Two of these, one a side, hold a 250 g battery pack in a drone and release it when squeezed: 6,000 a year. Work from the pack's seat plane (z 0) and mid-plane (x 0), in millimetres.

The lid's side wall is 1.2 thick; its outer face is at x 30 on the seat plane and leans in 5°. It has a window 23.3 long, from z 3.8 to 12.75. Behind it, two bearings 2.2 across, open outward and upward, lie at x 26.1, z 18.3; their outer faces are about 29 apart, and the corner of the lid's wall and roof shuts a 2 mm journal in. The craft's ledge to catch has its underside at z −1.3 and its edge at x 26.2. A spring, 3.5 outside and 2.8 inside, pushes outward from x 22.4 at z 8.4 with about 3 N when 6 long. A wall at x 22.9 ends the inward travel. The pack must click in by being pushed down, and the face must never leave its window.

I make it one lever in acetal, which slides on plastic without grease and moulds in one piece with its journal.

The 2 mm journal lies high, at z 18.3, and the hook's catching edge 19.9 mm below it. A swing of 4.5° moves that edge 19.9 × sin 4.5° = 1.6 mm, and the stem's foot, 22 mm below the journal, 1.7 mm, up to the wall, while the face, 9.9 mm below the journal, moves only 0.8. So the hook clears its 1.2 mm of overlap and the face stays in the window.

The hook is 8 wide on a 1.2 stem. Its underside slopes, so the ledge pushes it in as the pack goes down; its flat top then sits 0.25 under the ledge. Lugs at the ends of the face stop it against the inside of the wall, with the face 0.5 proud. A ridge near the top gives the finger hold. The back is hollowed to leave a 1.4 rim, and a small tongue inside centres the spring.

CAD program (FreeCAD, mm):

```python
"""Battery button, drawn at its height in the craft: the pack's seat plane, z 0 in the brief, is z = 53.3 (SEAT) here."""

import math
import FreeCAD as App
import Part
from FreeCAD import Vector

WALL = 1.3
SEAT = 53.3
PACK_X = 30
PACK_WALL = 1.2
PACK_SIDE = (PACK_X, 0, SEAT, 0, 5)
BUTTON_Z = 61.7
BUTTON_L = 23
BUTTON_H = 8.4
BUTTON_PROUD = 0.5
LATCH_W, LATCH_X, LATCH_T, HOOK_X, HOOK_Z = 8, 24.6, 1.2, 27.4, 49.6
JOURNAL_X, JOURNAL_Z, JOURNAL_D, LATCH_SWING = 26.1, 71.6, 2, 4.5
HOOK_TOP, LATCH_TRAVEL = SEAT - WALL - 0.25, (JOURNAL_Z - HOOK_Z) * math.sin(math.radians(LATCH_SWING))
CRADLE_X = LATCH_X - LATCH_TRAVEL
CRADLE_L = BUTTON_L + 6.6
LATCH_SPRING = dict(wire=0.35, outer=3.5, active_coils=5, free_length=9, fitted_length=6)
LATCH_SEAT_X = CRADLE_X - 0.5


def way(facing, tilt=0):
    facing, tilt = math.radians(facing), math.radians(tilt)
    return Vector(math.cos(facing) * math.cos(tilt), math.sin(facing) * math.cos(tilt), math.sin(tilt))


def faceted(facet, inset=0.0):
    """The body inside the facet, set in by inset."""
    x, y, z, facing, tilt = facet
    normal = way(facing, tilt)
    body = Part.makeBox(100, 200, 100, Vector(-100, -100, -50))
    turn = App.Rotation(Vector(0, 0, 1), facing) * App.Rotation(Vector(0, 1, 0), -tilt)
    body.Placement = App.Placement(Vector(x, y, z) - normal * inset, turn)
    return body


def whole(half):
    return half + [(-x, y) for x, y in reversed(half)]


def prism(points, direction):
    return Part.Face(Part.makePolygon(points + points[:1])).extrude(direction)


def line(a, b):
    return Part.LineSegment(a, b).toShape()


def arc(a, b, c):
    return Part.Arc(a, b, c).toShape()


def rounded_wire(x, z, length, height, radius):
    """A rectangle with round corners, square to the x axis."""
    y1, z1 = length / 2, height / 2
    y0, z0 = y1 - radius, z1 - radius
    k = radius * math.sqrt(0.5)

    def at(y, dz):
        return Vector(x, y, z + dz)

    return Part.Wire([
        line(at(-y0, -z1), at(y0, -z1)),
        arc(at(y0, -z1), at(y0 + k, -z0 - k), at(y1, -z0)),
        line(at(y1, -z0), at(y1, z0)),
        arc(at(y1, z0), at(y0 + k, z0 + k), at(y0, z1)),
        line(at(y0, z1), at(-y0, z1)),
        arc(at(-y0, z1), at(-y0 - k, z0 + k), at(-y1, z0)),
        line(at(-y1, z0), at(-y1, -z0)),
        arc(at(-y1, -z0), at(-y0 - k, -z0 - k), at(-y0, -z1)),
    ])


def slot_wire(x, z, length, width):
    """A slot along y, square to the x axis."""
    r = width / 2
    y1 = length / 2
    y0 = y1 - r
    return Part.Wire([
        line(Vector(x, -y0, z - r), Vector(x, y0, z - r)),
        arc(Vector(x, y0, z - r), Vector(x, y1, z), Vector(x, y0, z + r)),
        line(Vector(x, y0, z + r), Vector(x, -y0, z + r)),
        arc(Vector(x, -y0, z + r), Vector(x, -y1, z), Vector(x, -y0, z - r)),
    ])


def tapered_block(x, z, length, height, radius, amount, taper):
    d = abs(amount) * math.tan(math.radians(taper))
    return Part.makeLoft([
        rounded_wire(x, z, length, height, radius),
        rounded_wire(x + amount, z, length - 2 * d, height - 2 * d, radius - d),
    ], True, True)


def tapered_slot(x, z, length, width, amount, taper):
    d = abs(amount) * math.tan(math.radians(taper))
    return Part.makeLoft([
        slot_wire(x, z, length, width),
        slot_wire(x + amount, z, length - 2 * d, width - 2 * d),
    ], True, True)


def make_battery_button():
    back = LATCH_X + LATCH_T
    # they stop the button against the inside of the lid
    lugs = Part.makeBox(5, BUTTON_L + 3, 4, Vector(LATCH_X, -(BUTTON_L + 3) / 2, BUTTON_Z - 2))
    lugs = lugs.common(faceted(PACK_SIDE, PACK_WALL + 0.02))

    button = tapered_block(LATCH_X, BUTTON_Z, BUTTON_L, BUTTON_H, 1.5, 8, 0.5)
    button = button.common(faceted(PACK_SIDE, -BUTTON_PROUD))
    button = button.fuse(lugs).removeSplitter()

    # finger ridge
    ridge = tapered_slot(PACK_X - 1, BUTTON_Z + BUTTON_H / 2 - 1.4, BUTTON_L - 2.5, 1.7, 1.5, 8)
    button = button.fuse(ridge).removeSplitter()

    hook = [(LATCH_X, BUTTON_Z), (LATCH_X, HOOK_Z), (back, HOOK_Z), (HOOK_X, HOOK_TOP - 0.4), (HOOK_X, HOOK_TOP), (back, HOOK_TOP), (back, BUTTON_Z)]
    latch = prism([Vector(x, -LATCH_W / 2, z) for x, z in hook], Vector(0, LATCH_W, 0))
    button = button.fuse(latch).removeSplitter()

    # web up to the journal
    plan = whole([(BUTTON_L / 2 - 2, BUTTON_Z + BUTTON_H / 2 - 1), (BUTTON_L / 2 + 1.5, JOURNAL_Z)])
    web = prism([Vector(JOURNAL_X - LATCH_T / 2, y, z) for y, z in plan], Vector(LATCH_T, 0, 0))
    button = button.fuse(web).removeSplitter()
    journal = Part.makeCylinder(JOURNAL_D / 2, CRADLE_L, Vector(JOURNAL_X, -CRADLE_L / 2, JOURNAL_Z), Vector(0, 1, 0))
    button = button.fuse(journal).removeSplitter()

    depth = LATCH_SEAT_X + LATCH_SPRING["fitted_length"] - LATCH_X
    pocket = tapered_block(LATCH_X, BUTTON_Z, BUTTON_L - 2.8, BUTTON_H - 2.8, 0.6, depth, 1)
    button = button.cut(pocket)

    # a tongue centres the spring
    tongue = tapered_slot(LATCH_X + depth, BUTTON_Z, 2.6, 0.8, -2, 1)
    tongue = tongue.rotated(Vector(0, 0, BUTTON_Z), Vector(1, 0, 0), 90)
    return button.fuse(tongue).removeSplitter()


result = make_battery_button()
Part.show(result)
```
